An air cylinder opens and shuts one side of a sack gripper by turning a steel shaft of 30 mm through 58°, and a lever has to join the two. The cylinder's clevis pin is 16 mm thick and stands 105 mm from the shaft's axis, in a clevis with a gap of 16.6 mm that is open for 32 mm beyond the pin. It pushes with up to 1,870 N at every sack, the lever must never slip on the shaft, and 600 are made a year.

The lever is flat, so it is laser-cut from S235 plate, which also welds well. Welding it to the shaft rules out slip, and saves a key and a clamp that could work loose.

It is 16 mm thick, to fill the clevis with 0.3 mm on each side. Hot-rolled plate may come up to 1 mm thicker, and then wouldn't enter the gap of 16.6 mm, so a lever over 16.3 mm is milled to 16 mm, on both faces, within 35 mm of the pin's axis. The outline runs from a 30 mm radius round the shaft to 17 mm round the pin, well inside the clevis's 32. Just outside the shaft's boss it is 53 mm deep; 1,870 N at 75 mm gives 140 N m there, or about 19 MPa, low enough for endless strokes beside a weld.

The shaft's hole is 30.3 mm, so that the lever slides into place before welding. The pin's hole is reamed to 16 mm, because play there would hammer at each reversal.

The part in CadQuery (millimetres):

```python
"""Rake lever."""

import math
import cadquery as cq

SHAFT_D = 30
LEVER_L = 105
LEVER_T = 16
CLEVIS_PIN = 16

HUB_R = 30
END_R = 17

# The straight sides touch both end arcs at the same angle
s = (HUB_R - END_R) / LEVER_L
c = math.sqrt(1 - s**2)

lever = (
    cq.Workplane("XY")
    .moveTo(HUB_R * s, -HUB_R * c)
    .lineTo(LEVER_L + END_R * s, -END_R * c)
    .threePointArc((LEVER_L + END_R, 0), (LEVER_L + END_R * s, END_R * c))
    .lineTo(HUB_R * s, HUB_R * c)
    .threePointArc((-HUB_R, 0), (HUB_R * s, -HUB_R * c))
    .close()
    .extrude(LEVER_T)
)

# Shaft bore
lever = lever.faces(">Z").workplane(origin=(0, 0, LEVER_T)).hole(SHAFT_D + 0.3)

# Clevis pin hole, with a 0.5 mm lead-in at the top
lever = (
    lever.faces(">Z")
    .workplane(origin=(LEVER_L, 0, LEVER_T))
    .cskHole(CLEVIS_PIN, CLEVIS_PIN + 1, 90)
)

result = lever
```
